- Fixed hollow post on which the arm of a camera head pans. Datum: its seat on the base, heights upward.
- Base: Ø30 pilot hole, at least 3 deep; four M4 screws from below on Ø50.
- Two 35 × 47 × 7 bearings, undersides at 9 and 34. The lower inner ring is pressed on; the upper must slide, as a spring washer preloads it.
- Worm wheel: spigoted on Ø35 from height 42, resting on the end at 46; four M3 and a 3 mm dowel on Ø29.5.
- Six cables pass through; the largest connector is 21.3 across.
- A snap-in cable bush enters from below; its barb needs a catch about 5 above the post's lower end.
- Room: radius 31 up to 7 high, then radius 21 up to the bearings.
- Loads: 80 N down, 5 N m tipping, 9 N m of torque.
- 2,000 a year, indoors.

The largest connector sets the bore at 24 mm. Under a 35 mm bearing that leaves a 5.5 mm wall, and the wheel's M3 threads lie in its middle with 1.25 mm on either side. I choose C45, turned from solid bar and drilled through: it holds these threads and grinds well. Stock hollow bar large enough for the flange has a bore of 32 mm or more, which is too wide.

The flange is Ø59 × 5, which gives the M4 screws 5 mm of thread and keeps inside the 31 mm radius. Below it a Ø29.96 pilot, 3 mm long, centres the post. A Ø38 shoulder backs the lower bearing.

The journal is ground in two steps: 35.01 mm for the pressed ring and 34.98 mm for the sliding one. In a plain corner at the shoulder the grinding wheel would leave a radius, and the bearing's own corner clears only 0.3 mm, so the ring might not seat. The wheel therefore runs out in a groove in the journal at the shoulder, 1 mm wide and 0.2 mm deep. That leaves 6 mm of journal under the 7 mm ring, and 5.3 mm of wall. If the wheel's dowel took all 9 N m at 14.75 mm radius, it would see 610 N, or 86 MPa in shear.

A groove of Ø25 × 2 in the bore catches the bush's barb. The steel is blackened against rust.

The model, in CadQuery:

```python
"""Pan spindle, upright; z = 0 lies 19.5 above its seat on the base."""

import math
import cadquery as cq

TAP_DRILL = {3: 2.5, 4: 3.3, 5: 4.2, 6: 5}
END_TAP, END_DOWEL = (6, 7.5), 7  # blind holes: depths of an M3 thread and its drill, and of a dowel's hole
PRESS = 0.02
SLIDE = 0.02
SEAT_Z = 46
PAN_PAD_Z = 65.5
GUIDE_GROOVE_Z = 5
GUIDE_GROOVE_W = 2
GUIDE_GROOVE_D = 25
SHAFT_END_Z = 26.5
BEARING_W = 7
BEARING_Z = -10.5
SHOULDER = 1.5
RELIEF_W, RELIEF_DEPTH = 1, 0.2  # groove at the shoulder, in which the grinding wheel runs out
SPIGOT_PLAY = 0.02
LEAD_IN = 0.4
TIGHT_END = BEARING_Z + BEARING_W + 1
PAN = dict(shaft=35, bore=24, circle=29.5)  # bearing 6807
WHEEL_DOWEL_D = 3
SPINDLE_FLANGE_D, SPINDLE_FLANGE_T, SPINDLE_PILOT_D, SPINDLE_PILOT_L, SPINDLE_CIRCLE = 59, 5, 30, 3, 50


def turned(profile):
    """A profile of (r, z) corners revolved about the z axis."""
    return cq.Workplane("XZ").polyline(profile).close().revolve(360, (0, 0, 0), (0, 1, 0))


def drilled(d, z0, z1, drill, depth):
    """A blind hole, d across from z0 down to z1; it runs on at its drill's size to the depth and ends in the drill's point."""
    r, end = drill / 2, z0 - depth
    point = end - r / math.tan(math.radians(59))
    return turned([(0, z0), (d / 2, z0), (d / 2, z1), (r, z1), (r, end), (0, point)])


SEAT = SEAT_Z - PAN_PAD_Z


def seats(joint):
    return joint["shaft"] + PRESS / 2, joint["shaft"] - SLIDE


def journal(joint):
    """From the shoulder to the shaft's end. The first inner ring is pressed on over a short cone; the second slides, so that the wave washer preloads both."""
    tight, r = (size / 2 for size in seats(joint))
    floor, relief_end = tight - RELIEF_DEPTH, BEARING_Z + RELIEF_W
    return [
        (joint["shaft"] / 2 + SHOULDER, BEARING_Z),
        (floor, BEARING_Z),
        (floor, relief_end),
        (tight, relief_end),
        (tight, TIGHT_END - 1),
        (r, TIGHT_END),
        (r, SHAFT_END_Z - LEAD_IN),
        (r - LEAD_IN, SHAFT_END_Z),
    ]


r, pilot, flange, foot = PAN["bore"] / 2, SPINDLE_PILOT_D / 2 - SPIGOT_PLAY, SPINDLE_FLANGE_D / 2, SEAT - SPINDLE_PILOT_L
profile = [
    (r, foot + 0.5),
    (r + 0.5, foot),
    (pilot - 0.4, foot),
    (pilot, foot + 0.4),
    (pilot, SEAT),
    (flange, SEAT),
    (flange, SEAT + SPINDLE_FLANGE_T),
    (PAN["shaft"] / 2 + SHOULDER, SEAT + SPINDLE_FLANGE_T),
    *journal(PAN),
    (r + 0.3, SHAFT_END_Z),
    (r, SHAFT_END_Z - 0.3),
]

guide_groove = (
    cq.Workplane("XY", origin=(0, 0, foot + GUIDE_GROOVE_Z))
    .circle(GUIDE_GROOVE_D / 2)
    .extrude(GUIDE_GROOVE_W)
)
spindle_screws = (
    cq.Workplane("XY", origin=(0, 0, SEAT))
    .polarArray(SPINDLE_CIRCLE / 2, 45, 360, 4)
    .circle(4 / 2)
    .extrude(SPINDLE_FLANGE_T)
)
spindle = turned(profile).cut(guide_groove).cut(spindle_screws)

thread, depth = END_TAP
wheel_screw = drilled(3, SHAFT_END_Z, SHAFT_END_Z - thread, TAP_DRILL[3], depth).translate((PAN["circle"] / 2, 0, 0))
for angle in (45, 135, 225, 315):
    spindle = spindle.cut(wheel_screw.rotate((0, 0, 0), (0, 0, 1), angle))

wheel_dowel = drilled(WHEEL_DOWEL_D - PRESS, SHAFT_END_Z, SHAFT_END_Z - END_DOWEL + 1, WHEEL_DOWEL_D - 0.2, END_DOWEL)
spindle = spindle.cut(wheel_dowel.translate((-PAN["circle"] / 2, 0, 0)))

result = spindle
```
